This part crosses the top of a toy robot's head, frames both ears, holds the on/off switch and takes a carrying cord.

Datum: floor, middle plane, shell seam; front −y, robot's left +x. The head's top is at z = 83.2. The shells leave a notch from y = −5.0 to 4.5, with a tab back to 10.6, ending at x = ±15.9 under the ears. The ear seats are flats through x = ±19.3, z = 71.2, facing 32° upward.

Ear domes 8.4 mm across sit on axes through x = ±21.6, z = 71.7, rising 20°. Their undersides, 1.4 mm inside those points, hold the part down.

The switch body is 8.5 × 3.7 × 3.5 mm. Its base is centred at (−5.6, 1.3, 76.3), and its top leans 17° to the robot's right. The 2 × 2.4 mm knob travels 2 mm sideways. Two ribs of the rear shell, 0.1 mm under the switch's base, take a push down on the knob.

The cord is doubled, 1 mm thick, and may jerk with 10 N. 200,000 a year.

Band, ear rings, switch pocket and cord bar are one ABS moulding. It draws upward, with a slide for each ear ring.

The band is 1.9 mm thick and stands 0.8 mm above the head. Each ring has an 8.8 mm bore round its dome, and a lip under the dome's upper edge, where the dome is cemented and bears the band down.

Four walls under the band grip the switch over 1.8 mm of its height. The long walls pinch it by 0.03 mm, the short ones take the thumb's push, and two pips stop it from above. The knob's slot is 5.1 × 2.8 mm.

For the cord, a window is split by a bar into two openings of 1.3 × 2.6 mm. The bar is 1.4 wide and spans at most 3.8 mm. The band's curve leaves it 1.0 thick in front, 1.13 in the middle and 1.2 behind, so 10 N gives about 20 MPa at its front end. The window cuts a corner of the switch's pocket, which I accept for want of room.

The part in CadQuery (millimetres):

```python
"""Headband."""

import math
import cadquery as cq

RIGHT, LEFT = SIDES = -1, 1
REAR_WALL = 1.5
DRAFT, RIB_DRAFT = 1, 0.6
LEAN, RIB_LEAN = (math.tan(math.radians(angle)) for angle in (DRAFT, RIB_DRAFT))
GAP = 0.1  # round covers and in seats
FAR = 30  # reaches beyond the shell
HEAD_Z = 61.2
HEAD_HALF = 23.9
HEAD_R = 22
BAND_RISE, BAND_T, BAND_DEPTH, BAND_SET = 0.8, 1.9, 25, 1
BAND_HALF, BAND_FRONT, BAND_REAR, TAB_HALF, TAB_TIP, TAB_REAR = 15.9, -4.9, 4.4, 11, 9.4, 10.5
STRAP_Y, STRAP_L, STRAP_W, STRAP_BAR, STRAP_WINDOW = -0.9, 9.4, 4, 1.4, 4
PORT_AT, PORT_L, PORT_W = (4.8, 7.3), 7.4, 4
EAR_SEAT, EAR_SEAT_TILT, EAR_BASE_D = (19.3, 71.2), 32, 17.4
EAR_FACE, EAR_TILT, EAR_FACE_D, EAR_BORE = (21.6, 71.7), 20, 14.2, 8.8
DOME_FLANGE = 5.2
DOME_HUB = 7.8
EAR_LIP = 2.9  # from the dome's axis to the lip that it holds down
LEAD_IN = 0.3
THIN_RIB = 0.9
SWITCH_AT, SWITCH_TILT, SWITCH_L, SWITCH_W, SWITCH_H, SWITCH_TRAVEL, KNOB = (-5.6, 1.3, 76.3), 17, 8.5, 3.7, 3.5, 2, (2, 2.4, 5)
SWITCH_GRIP = 0.03
SWITCH_POCKET = 1.8


def toward(origin, distance, angle):
    return origin[0] + distance * math.cos(math.radians(angle)), origin[1] + distance * math.sin(math.radians(angle))


def both(points):
    """An outline from its left half."""
    return [*points, *[(-x, y) for x, y in reversed(points) if x]]


def block(x, y, z):
    return cq.Workplane(origin=(min(x), min(y), min(z))).box(abs(x[1] - x[0]), abs(y[1] - y[0]), abs(z[1] - z[0]), centered=False)


def ear_plane(hand, centre, tilt):
    way = cq.Vector(hand * math.cos(math.radians(tilt)), 0, math.sin(math.radians(tilt)))
    return cq.Plane(origin=(hand * centre[0], 0, centre[1]), xDir=way.cross(cq.Vector(0, 1, 0)), normal=way)


def band_plan():
    """The headband seen from above, as a prism through the top of the head. Its ends, under the ear rings, lean from the seam."""
    end = BAND_HALF - GAP
    return (
        cq.Workplane(origin=(0, 0, EAR_SEAT[1] + 2))
        .polyline(both([(end, BAND_FRONT), (end - LEAN * BAND_FRONT, 0), (end, BAND_REAR), (TAB_HALF, BAND_REAR), (TAB_TIP, TAB_REAR)]))
        .close()
        .extrude(FAR)
        .edges("|Z")
        .filter(lambda edge: abs(edge.Center().x) < TAB_HALF + GAP)
        .fillet(2)
    )


def switch_place():
    return cq.Location(SWITCH_AT, (0, 1, 0), -SWITCH_TILT)


def crown(rise):
    """The surface of the headband, and all that run parallel to it."""
    ball = cq.Solid.makeSphere(1, angleDegrees1=-90, angleDegrees2=90).rotate(cq.Vector(0, 0, 0), cq.Vector(0, 1, 0), 90)
    stretch = cq.Matrix([[HEAD_HALF + rise, 0, 0, 0], [0, BAND_DEPTH + rise - BAND_RISE, 0, 0], [0, 0, HEAD_R + rise, 0]])
    return cq.Workplane(obj=ball.transformGeometry(stretch).moved(cq.Location((0, BAND_SET, HEAD_Z))))


def ear_ring(hand):
    outer = ear_plane(hand, EAR_FACE, EAR_TILT)
    ring = (
        cq.Workplane(ear_plane(hand, EAR_SEAT, EAR_SEAT_TILT))
        .circle(EAR_BASE_D / 2)
        .copyWorkplane(cq.Workplane(outer))
        .circle(EAR_FACE_D / 2)
        .loft(ruled=True)
    )
    # lies under the dome's upper edge
    foot = toward(toward(EAR_FACE, ear_stem()[1], EAR_TILT), EAR_LIP, EAR_TILT + 90)
    lip = (
        cq.Workplane("XZ")
        .polyline([(hand * x, z) for x, z in (foot, toward(foot, EAR_BORE / 2, EAR_TILT + 90), toward(foot, EAR_BORE / 2, 180))])
        .close()
        .extrude(EAR_BORE / 2, both=True)
        .intersect(ring)
    )
    # behind the dome the bore runs level, as its slide does
    inside, outside = (cq.Plane(outer.origin + cq.Vector(hand * x, 0, 0), outer.xDir, outer.zDir) for x in (-6, 1))
    bore = (
        cq.Workplane(inside)
        .circle(EAR_BORE / 2 - GAP)
        .copyWorkplane(cq.Workplane(outside))
        .circle(EAR_BORE / 2)
        .loft(ruled=True)
    )
    ring = ring.cut(bore)
    rim = cq.selectors.ParallelDirSelector(outer.zDir)
    ring = ring.newObject(ring.faces(rim).val().outerWire().Edges()).fillet(1)
    ring = ring.newObject(ring.faces(rim).val().innerWires()[0].Edges()).fillet(0.6)
    return ring.union(lip)


def switch_pocket():
    """Four walls under the headband take the switch's top: the long ones pinch it, the short ones take the thumb's push."""
    corners = [(switch_place() * cq.Location((s * SWITCH_L / 2, 0, z))).toTuple()[0] for s, z in zip(SIDES, (SWITCH_H, SWITCH_H - SWITCH_POCKET))]
    length, middle, base = corners[1][0] - corners[0][0] + GAP, (corners[0][0] + corners[1][0]) / 2, corners[0][2] - SWITCH_POCKET
    height = FAR / 3
    spread = 2 * height * RIB_LEAN
    mouth = cq.Plane(switch_place() * cq.Location((0, 0, SWITCH_H - SWITCH_POCKET)))
    lead_in = (
        cq.Workplane(mouth)
        .rect(SWITCH_L + 2 * GAP, SWITCH_W + 2 * LEAD_IN)
        .workplane(offset=LEAD_IN + GAP)
        .rect(SWITCH_L + 2 * GAP, SWITCH_W - 2 * GAP)
        .loft(ruled=True)
    )
    return (
        cq.Workplane(origin=(middle, SWITCH_AT[1], base))
        .rect(length + 2 * THIN_RIB, SWITCH_W + 2 * THIN_RIB)
        .workplane(offset=height)
        .rect(length + 2 * THIN_RIB + spread, SWITCH_W + 2 * THIN_RIB + spread)
        .loft(ruled=True)
        .cut(block((middle - length / 2, middle + length / 2), [SWITCH_AT[1] + s * (SWITCH_W - SWITCH_GRIP) / 2 for s in SIDES], (base, base + FAR)))
        .cut(cq.Workplane(mouth).rect(FAR, FAR).extrude(-FAR))
        .cut(lead_in)
        .intersect(crown(BAND_RISE - BAND_T / 2))
    )


def ear_stem():
    """Where the dome's stem begins and ends, inside and outside the shell's wall. z = 0 is the ring's face."""
    tilt = math.radians(EAR_SEAT_TILT - EAR_TILT)
    seat = ear_plane(LEFT, EAR_SEAT, EAR_SEAT_TILT).toLocalCoords(ear_plane(LEFT, EAR_FACE, EAR_TILT).origin).z / -math.cos(tilt)
    return seat - REAR_WALL / math.cos(tilt) - DOME_FLANGE / 2 * math.tan(tilt) - GAP / 2, seat + DOME_HUB / 2 * math.tan(tilt) + GAP / 2


top = HEAD_Z + HEAD_R + BAND_RISE

# a raised frame on the rear tab
port_plane = cq.Workplane(origin=(*PORT_AT, HEAD_Z))
port = (
    cq.Workplane(port_plane.plane)
    .rect(PORT_L, PORT_W)
    .extrude(FAR)
    .edges("|Z")
    .fillet(1)
    .cut(cq.Workplane(port_plane.plane).rect(PORT_L - 2, PORT_W - 2.4).extrude(FAR).edges("|Z").fillet(0.4))
    .intersect(crown(BAND_RISE + 0.3))
)

# two scoops, and the window under the bar between them; it passes through the corner of the switch's pocket
strap_eye = (
    cq.Workplane(origin=(0, STRAP_Y, top + 0.7))
    .ellipseArc(STRAP_L / 2 + 1.6, STRAP_W / 2, 180, 360, startAtCurrent=False)
    .close()
    .revolve(180, (0, 0, 0), (1, 0, 0))
    .union(block((-STRAP_WINDOW / 2, STRAP_WINDOW / 2), (STRAP_Y - 1.3, STRAP_Y + 1.3), (SWITCH_AT[2], top + 0.7)))
    .cut(block((-STRAP_BAR / 2, STRAP_BAR / 2), (-FAR, FAR), (top - 1.2, top + 1)))
)

band = crown(BAND_RISE).intersect(band_plan()).union(port).cut(crown(BAND_RISE - BAND_T))
knob = (switch_place() * cq.Location((0, 0, SWITCH_H + 2.3))).toTuple()[0]
band = band.cut(
    cq.Workplane(origin=(knob[0], knob[1], SWITCH_AT[2]))
    .rect(KNOB[0] + SWITCH_TRAVEL + 1.1, KNOB[1] + 0.4)
    .extrude(FAR)
)
for s in SIDES:  # two pips stop the switch in its pocket
    pip = cq.Solid.makeCone(0.5, 1, 1.6)
    band = band.union(cq.Workplane(obj=pip.moved(switch_place() * cq.Location((s * (SWITCH_L / 2 - 0.6), 0, SWITCH_H)))))
band = band.union(switch_pocket())
for hand in SIDES:
    band = band.union(ear_ring(hand))
band = band.cut(strap_eye)

result = band
```
